- Connects two AA cells in series at the closed end of a small plastic hand control.
- Datum: the middle of the case's end, at its underside; x points into the case, z up.
- The cells lie along x at y = ±7.25 and z = 9. The contact face is at x = 3.9.
- One cell touches with its raised plus end, about 5.5 mm across. Facing the other is a coil spring, 4.8 mm in diameter, soldered to this part.
- The case's ribs stand behind it, up to x = 3.4, at y between 6.5 and 7.8 on both sides.
- It is held under a level plastic seat at z = 16.5 by one oblong peg, 2.4 x 1.4 mm, at (7.5, 0), whose end is melted over.
- Current: 0.15 A running, 1.1 A when the motor stalls.
- Cells are changed often; contacts must not tarnish. 30,000 a year.

Soldering, good contact and one square bend point to brass strip. I use C260, 0.4 mm thick, stamped, bent and nickel-plated against tarnish.

The upright plate is 20 mm wide, so it reaches past both cell axes, and 5.8 mm high, from z = 6 to 11.8. That just covers the plus end and the spring's foot. Its back lies at x = 3.5, 0.1 mm from the ribs, so they take the cells' push and the bend isn't worked at every change.

A neck 4.6 mm wide rises from the middle and bends, with a 0.4 mm inner radius, into a foot under the seat. The foot's hole is 2.5 x 1.5 mm, 0.1 mm larger than the peg. Because it is oblong, one peg both holds the link and keeps it square.

At stall, 1.1 A through 5.8 x 0.4 mm is about 0.5 A/mm², so heating is no concern.

The model, in build123d:

```python
"""Cell link."""

from build123d import *

HAND_H = 18
WALL = 1.5
STRIP_T, STRIP_R = 0.4, 0.4
LINK_X = 3.9
PLATE_BOTTOM, PLATE_TOP, PLATE_Y = 6, 11.8, 10
ARM_W = 4.6
STAKE = (2.4, 1.4)
LINK_PEG_X = 7.5


def outline(*points):
    """A polygon through the points, whichever way round they are given."""
    turn = sum(a[0] * b[1] - b[0] * a[1] for a, b in zip(points, points[1:] + points[:1]))
    return Polygon(*(points if turn > 0 else points[::-1]), align=None, mode=Mode.PRIVATE)


def across(x):
    """The plane square to the x axis at x; its sketch runs along y and z."""
    return Plane.YZ.offset(x)


def patch(x0, x1, y0, y1):
    return outline((x0, y0), (x1, y0), (x1, y1), (x0, y1))


def bent_contact(plate, arm, x, top, y0, y1):
    """A strip bent square: plate (y, z) stands from x, its back here, to x + STRIP_T, its contact face, arm (x, y) lies under top, and the bend runs from y0 to y1."""
    outer = STRIP_R + STRIP_T
    with BuildPart() as p:
        extrude(across(x) * plate, STRIP_T)
        extrude(Plane.XY.offset(top) * arm, -STRIP_T)
        with BuildSketch(Plane.XZ.offset(-max(y0, y1))):
            with Locations((x + outer, top - outer)):
                Circle(outer)
                Circle(STRIP_R, mode=Mode.SUBTRACT)
                Rectangle(outer, outer, align=(Align.MAX, Align.MIN), mode=Mode.INTERSECT)
        extrude(amount=abs(y1 - y0))
    return p.part


def link_sketches():
    """The plate that puts the cells in series, and its foot"""
    outer, top, half, x = STRIP_R + STRIP_T, HAND_H - WALL, ARM_W / 2, LINK_X - STRIP_T
    right = (PLATE_Y, PLATE_BOTTOM), (PLATE_Y, PLATE_TOP), (half, PLATE_TOP), (half, top - outer)
    with BuildSketch(mode=Mode.PRIVATE) as plate:
        add(outline(*right, *((-y, z) for y, z in right[::-1])))
        fillet(plate.vertices().filter_by(lambda v: v.Y < PLATE_TOP + 0.1), 0.5)
    with BuildSketch(mode=Mode.PRIVATE) as foot:
        add(patch(x + outer, LINK_PEG_X + 2.5, -half, half))
        fillet(foot.vertices().group_by(Axis.X)[-1], 0.5)
        with Locations((LINK_PEG_X, 0)):
            SlotOverall(STAKE[0] + 0.1, STAKE[1] + 0.1, mode=Mode.SUBTRACT)
    return plate.sketch, foot.sketch, x, top, -half, half


result = bent_contact(*link_sketches())
```
